This part closes a steering servo's gearbox and fixes it to the chassis. Heights are from the servo's base, y from its middle.
- Below: a case rim at 24.5, 20.2 x 40.2, with lips 18 x 38 outside and 0.9 high.
- Four 2 mm tapping screws come up at (±7.8, ±17.8), tips at 31.1.
- Chassis: plate top at 27.4, opening 41 x 20.5, M3 screws on 10.2 x 49.4.
- Ball bearing 10 dia x 2.5 at y = 10.4, from 35.2 up; 75 N sideways. A 6 mm shaft passes out.
- Pins 1.5 dia at y = -1 (top 36.6) and y = -10.15 (top 36.4), to be steadied.
- A gear 14.95 across turns round the first pin, top at 34.95, with a dish in its top round the pin, 8.8 across and 1.3 deep.
- The output's lug, 40 degrees wide, 7 in radius, top at 34.9, must stop 90 degrees either side of +y under 0.74 N m.
- A label, 16.1 x 9.9, goes on top.
- 50,000 a year.

Tabs, bearing seat, pin sockets and stops all belong to one piece here, so it is injection moulded in PA6-GF30. The mould parts at the underside of the tabs, where the shell is widest, and needs no slides. Walls are about 1 mm and the roof 1.2.

The bearing seat is 10.1 across with eight crush ribs down to 9.9, which grip the ring despite moulding spread. The cover goes on blind over two pins and a shaft, so the 1.51 sockets open in wide lead-ins. The boss round the second pin is 3 across: the gear's teeth pass 1.675 from that pin's axis, and a 3.5 boss could rub if the gear floated up.

Two wedge ribs take the lug at about 6 mm radius, 0.74 / 0.006 = 120 N. The tabs are 2.5 thick with 4.6 holes; their end throats narrow to 2.8, so an M3 screw cannot slip out.

The part in CadQuery (millimetres):

```python
"""Top cover."""

import math
import cadquery as cq

CASE_L, CASE_W, CASE_H = 40.2, 20.2, 38.75
CORNER_R = 1.5
DRAFT, SHORT_DRAFT = 0.5, 1.5  # deep walls, short walls
LOW_SEAM, HIGH_SEAM, SEAM_BREAK = 3.1, 24.5, 0.15
SHOULDER_Z, SHOULDER_R = 37, 0.6
SLOPE_Y, SLOPE_END_Z, SLOPE_R = -1.5, 32.7, 8  # the shoulder falls from here to the label end
CHAMFER_Y, CHAMFER_END_Z, CHAMFER_R = 16.6, 34.9, 1  # and from here to the cable end
CROWN_Z, CROWN_W, CROWN_R = 37.5, 18, 0.2  # label pad and shaft plate; the blend on their edges
PAD_FRONT_Y, PAD_BACK_Y, PAD_R = -13.5, -1.1, 0.6
PAD_BEVEL, PAD_LEDGE, PAD_LEDGE_DROP = 39, 0.15, 1
PLATE_FRONT_Y, PLATE_BACK_Y, PLATE_BEVEL, PLATE_H, PLATE_R = 0.5, 17.5, 40, 2.4, 0.3
NOTCH_R, PIN_CAP_R = 3.4, 1.9  # both round the middle pin
BOSS_FOOT_D, BOSS_TOP_D, SHAFT_HOLE_D = 13.8, 12.4, 6.3
RECESS_W, RECESS_L, RECESS_Y, RECESS_DEPTH, RECESS_R = 16.6, 10.4, -7.2, 0.4, 0.6
TAB_Z, TAB_T, TAB_W, TAB_SPAN = 27.4, 2.5, 16.8, 54.6
TAB_R, TAB_ROOT_R, TAB_DRAFT = 1.2, 0.7, 3
MOUNT_X, MOUNT_Y, MOUNT_D, MOUNT_THROAT = 10.2, 49.4, 4.6, 2.8
OUTPUT_Y = 10.4
TRAVEL = 90
MOTOR_CENTRES, OUTPUT_CENTRES = 9.15, 11.4  # from the middle pin
MESH_1_FACE = 1.2  # motor to gear 1
MESH_2_FACE = 1.7  # gear 1 to gear 2
MESH_3_FACE = 3.6  # gear 2 to gear 3
MESH_4_FACE = 4.6  # gear 3 to output


def lean(height, angle=DRAFT):
    """How far a drafted or bevelled face moves over a height."""
    return height * math.tan(math.radians(angle))


MIDDLE_Y = OUTPUT_Y - OUTPUT_CENTRES
MOTOR_Y = MIDDLE_Y - MOTOR_CENTRES
PUSH = 0.01
PLAY = 0.1
END_FLOAT = 0.15
CRUSH, SEAT_RIBS, SEAT_RIB_R = 0.1, 8, 1  # crush ribs, tight by this much across
LEAD_IN, PIN_LEAD_IN, INSIDE_R = 0.3, 0.4, 0.4
DECK_Z = 22.9
CEILING_Z = 35.9
GEAR_GAP, DECK_GAP = 0.25, 0.2  # between faces that pass each other; under the rim of gear 1
GEAR_1_Z = DECK_Z + DECK_GAP
GEAR_2_Z = GEAR_1_Z + MESH_1_FACE + GEAR_GAP
GEAR_3_Z = GEAR_2_Z + MESH_2_FACE + GEAR_GAP
WHEEL_3_Z = GEAR_3_Z + MESH_4_FACE + GEAR_GAP
GEAR_TOP_Z = WHEEL_3_Z + MESH_3_FACE
UPPER_BEARING_Z = GEAR_TOP_Z + GEAR_GAP
PIN_D, PIN_BOSS_D, SHORT_BOSS_D = 1.5, 3.5, 3  # the cover's boss over the short pin stays outside the teeth of gear 3
LONG_PIN_Z, LONG_PIN_L, SHORT_PIN_Z, SHORT_PIN_L = 21.6, 15, 26.4, 10
BEARING_D = 10
BEARING_W = 2.5
RING_RELIEF_D, RING_RELIEF = 8.6, 0.2  # each shoulder touches one ring only
DISH_3_DEPTH = 1.3
LUG_ANGLE = 40
LUG_TOP_Z = UPPER_BEARING_Z - 2 * END_FLOAT
COVER_WALL = 1
ROOF = 1.2
POST_R = 1.9
STOP_R, STOP_L, STOP_T, STOP_END_T, STOP_H = 5.3, 4.9, 3, 0.6, 1.8  # a wedge from the collar to the wall; the lug meets this height of it
SCREW_X = 7.8
SCREW_Y = 17.8
SCREW_CLEAR_D, SCREW_PILOT_D = 2.2, 1.7
PILOT_END_Z = (31.9, 33.9)  # at the label end, at the cable end


def level(z, y=0):
    """A level workplane with its origin on the centre line."""
    return cq.Workplane("XY", origin=(0, y, z))


def rounded(width, length, radius):
    """A rectangle with rounded corners."""
    return cq.Sketch().rect(width, length).vertices().fillet(radius)


def cone(foot_r, top_r, height, *points):
    """Upright cones that stand on the given points."""
    return cq.Workplane().pushPoints(points).eachpoint(cq.Solid.makeCone(foot_r, top_r, height), True)


def corner_blocks(radius, size=9):
    """Four blocks that fill the corners of the case, rounded about the screws."""
    return (
        cq.Sketch()
        .rarray(2 * (SCREW_X - radius) + size, 2 * (SCREW_Y - radius) + size, 2, 2)
        .rect(size, size)
        .reset()
        .vertices()
        .fillet(radius)
    )


def side_outline(drop=0):
    """The top cover from the side, with its slope and its chamfer; drop lowers both for the room inside."""
    end, top = CASE_L / 2, SHOULDER_Z - drop
    return (
        cq.Workplane("YZ", origin=(-CASE_W, 0, 0))
        .polyline([(-end - 1, LOW_SEAM), (end + 1, LOW_SEAM), (end, CHAMFER_END_Z - drop),
                   (CHAMFER_Y, top), (SLOPE_Y, top), (-end, SLOPE_END_Z - drop)])
        .close()
        .extrude(2 * CASE_W)
        .edges(cq.selectors.NearestToPointSelector((0, SLOPE_Y, top)))
        .fillet(SLOPE_R)
        .edges(cq.selectors.NearestToPointSelector((0, CHAMFER_Y, top)))
        .fillet(CHAMFER_R)
    )


def crown_section(z, front, back, radius):
    """A level section of the label pad or the shaft plate."""
    section = rounded(CROWN_W + 2 * lean(CROWN_Z - z, SHORT_DRAFT), back - front, radius)
    return section.moved(cq.Location((0, (front + back) / 2, z)))


def bearing_seat(z, y=0):
    """A bore whose crush ribs grip an outer ring."""
    ribs = (
        level(z, y)
        .polarArray((BEARING_D - CRUSH) / 2 + SEAT_RIB_R, 0, 360, SEAT_RIBS)
        .circle(SEAT_RIB_R)
        .extrude(BEARING_W)
    )
    return level(z, y).circle((BEARING_D + PLAY) / 2).extrude(BEARING_W).cut(ribs)


def roof_edges(solid):
    """The rim of the faces that look up, without the creases that run across them."""
    return (
        solid.faces()
        .filter(lambda face: face.normalAt().z > 0.5)
        .edges()
        .filter(lambda edge: abs(edge.Center().x) > 1 or abs(edge.Center().y) > SCREW_Y)
    )


pin_bosses = ((MIDDLE_Y, GEAR_TOP_Z - DISH_3_DEPTH + END_FLOAT, PIN_BOSS_D, LONG_PIN_Z + LONG_PIN_L),
              (MOTOR_Y, GEAR_TOP_Z + END_FLOAT, SHORT_BOSS_D, SHORT_PIN_Z + SHORT_PIN_L))
room_h, stop_z = CEILING_Z - HIGH_SEAM, LUG_TOP_Z - STOP_H

# Shell: widest at the underside of the tabs, where the mould parts
waist = level(TAB_Z).placeSketch(rounded(CASE_W, CASE_L, CORNER_R))
cover = (
    waist.extrude(CROWN_Z - TAB_Z, taper=DRAFT)
    .union(waist.extrude(HIGH_SEAM - TAB_Z, taper=DRAFT))
    .intersect(side_outline())
)
cover = roof_edges(cover).fillet(SHOULDER_R)
cover = cover.faces("<Z").edges().chamfer(SEAM_BREAK)

# Shaft plate with its notch, and the cone over the bearing
plate = (
    cq.Workplane()
    .placeSketch(*[
        crown_section(CROWN_Z - down, PLATE_FRONT_Y - lean(down, SHORT_DRAFT), PLATE_BACK_Y + lean(down, PLATE_BEVEL), PLATE_R)
        for down in (0, PLATE_H)
    ])
    .loft(ruled=True)
    .cut(level(SHOULDER_Z, MIDDLE_Y).circle(NOTCH_R).extrude(CROWN_Z - SHOULDER_Z))
    .faces(">Z")
    .edges()
    .fillet(CROWN_R)
)
cover = (
    cover.union(plate)
    .union(cone(BOSS_FOOT_D / 2, BOSS_TOP_D / 2, CASE_H - CROWN_Z, (0, OUTPUT_Y, CROWN_Z)))
    .faces(">Z")
    .edges()
    .fillet(CROWN_R)
)

# Label pad: a bevelled front with a fine ledge, the cap over the middle pin, and the recess
steps = ((0, 0), (PAD_LEDGE_DROP, 0), (PAD_LEDGE_DROP + PAD_LEDGE / 3, PAD_LEDGE), (CROWN_Z - SLOPE_END_Z, PAD_LEDGE))
pad = (
    cq.Workplane()
    .placeSketch(*[
        crown_section(CROWN_Z - down, PAD_FRONT_Y - lean(down, PAD_BEVEL) - out, PAD_BACK_Y + lean(down, SHORT_DRAFT), PAD_R)
        for down, out in steps
    ])
    .loft(ruled=True)
    .union(level(CROWN_Z - ROOF, MIDDLE_Y).circle(PIN_CAP_R).extrude(ROOF))
    .faces(">Z")
    .edges()
    .fillet(CROWN_R)
)
recess = (
    level(CROWN_Z, RECESS_Y)
    .placeSketch(rounded(RECESS_W, RECESS_L, RECESS_R))
    .extrude(-RECESS_DEPTH, taper=TAB_DRAFT)
)
cover = cover.union(pad).cut(recess)

# Tabs with four open holes
tabs = level(TAB_Z).placeSketch(rounded(TAB_W, TAB_SPAN, TAB_R)).extrude(TAB_T, taper=TAB_DRAFT)
cover = (
    cover.union(tabs)
    .edges("|X")
    .filter(lambda edge: abs(edge.Center().z - TAB_Z - TAB_T) < 0.01 and abs(edge.Center().y) < CASE_L / 2)
    .fillet(TAB_ROOT_R)
)
roots = (  # the blends between the sides of the tabs and the case
    rounded(TAB_W, TAB_SPAN, TAB_R)
    .reset()
    .rect(TAB_W + 2 * TAB_ROOT_R + PLAY, CASE_L - 3 * PLAY)
    .clean()
    .reset()
    .vertices(cq.selectors.BoxSelector((-TAB_W / 2 - PLAY, -CASE_L / 2, -1), (TAB_W / 2 + PLAY, CASE_L / 2, 1)))
    .fillet(TAB_ROOT_R)
)
cover = cover.union(level(TAB_Z).placeSketch(roots).extrude(TAB_T, taper=TAB_DRAFT))
mounts = [(x * MOUNT_X / 2, y * MOUNT_Y / 2, TAB_Z) for x in (-1, 1) for y in (-1, 1)]
throats = (
    level(TAB_Z + TAB_T)
    .rarray(MOUNT_X, TAB_SPAN, 2, 2)
    .rect(MOUNT_THROAT + 2 * lean(TAB_T, TAB_DRAFT), TAB_SPAN - MOUNT_Y)
    .extrude(-TAB_T, taper=TAB_DRAFT)
)
cover = cover.cut(cone(MOUNT_D / 2, MOUNT_D / 2 + lean(TAB_T, SHORT_DRAFT), TAB_T, *mounts)).cut(throats)

# Gear room with corner posts, bearing collar, pin bosses and the two stops
room = (
    level(HIGH_SEAM)
    .placeSketch(rounded(CASE_W - 2 * COVER_WALL, CASE_L - 2 * COVER_WALL, CORNER_R))
    .extrude(room_h, taper=DRAFT)
    .intersect(side_outline(ROOF))
)
room = roof_edges(room).fillet(INSIDE_R)
hollow = []
for z in (SLOPE_END_Z - ROOF / 2, CEILING_Z):  # the hollow of the label pad
    front = PAD_FRONT_Y + ROOF / math.cos(math.radians(PAD_BEVEL)) - lean(CROWN_Z - z, PAD_BEVEL)
    section = rounded(CROWN_W - 2 * COVER_WALL + 2 * lean(CEILING_Z - z, SHORT_DRAFT), OUTPUT_Y - front, PAD_R)
    hollow.append(section.moved(cq.Location((0, (front + OUTPUT_Y) / 2, z))))
room = (
    room.union(cq.Workplane().placeSketch(*hollow).loft(ruled=True))
    .cut(level(CEILING_Z).placeSketch(corner_blocks(POST_R + lean(room_h))).extrude(-room_h, taper=DRAFT))
    .cut(level(UPPER_BEARING_Z, OUTPUT_Y).circle(BEARING_D / 2 + ROOF).extrude(CEILING_Z - UPPER_BEARING_Z))
)
for y, z, boss_d, _ in pin_bosses:
    room = room.cut(cone(boss_d / 2, boss_d / 2 + lean(CEILING_Z - z, TAB_DRAFT), CEILING_Z - z, (0, y, z)))
stops = (
    level(stop_z, OUTPUT_Y)
    .transformed(rotate=(0, 0, 90 - TRAVEL - LUG_ANGLE / 2))
    .polyline([(STOP_R, 0), (STOP_R, -STOP_T), (STOP_R + STOP_L, -STOP_END_T), (STOP_R + STOP_L, 0)])
    .close()
    .extrude(CEILING_Z - stop_z)
    .mirror("YZ", union=True)
)
cover = cover.cut(room.cut(stops))

# Bearing seat, pin sockets and screw pilots, each with a lead-in
cover = (
    cover.cut(bearing_seat(UPPER_BEARING_Z, OUTPUT_Y))
    .cut(cone(BEARING_D / 2 + LEAD_IN, BEARING_D / 2 - LEAD_IN, 2 * LEAD_IN, (0, OUTPUT_Y, UPPER_BEARING_Z)))
    .cut(level(UPPER_BEARING_Z, OUTPUT_Y).circle(RING_RELIEF_D / 2).extrude(BEARING_W + RING_RELIEF))
    .cut(level(UPPER_BEARING_Z, OUTPUT_Y).circle(SHAFT_HOLE_D / 2).extrude(CASE_H - UPPER_BEARING_Z))
)
for y, z, _, pin_top in pin_bosses:
    cover = (
        cover.cut(level(z, y).circle((PIN_D + PUSH) / 2).extrude(pin_top + PLAY - z))
        .cut(cone(PIN_D / 2 + PIN_LEAD_IN, (PIN_D + PUSH) / 2, LEAD_IN, (0, y, z)))
    )
for y, end_z in zip((-SCREW_Y, SCREW_Y), PILOT_END_Z):
    depth = end_z - HIGH_SEAM
    screws = [(-SCREW_X, y, HIGH_SEAM), (SCREW_X, y, HIGH_SEAM)]
    cover = (
        cover.cut(cone((SCREW_PILOT_D + lean(depth)) / 2, (SCREW_PILOT_D - lean(depth)) / 2, depth, *screws))
        .cut(cone(SCREW_CLEAR_D / 2, SCREW_PILOT_D / 2, 2 * LEAD_IN, *screws))
    )

result = cover
```
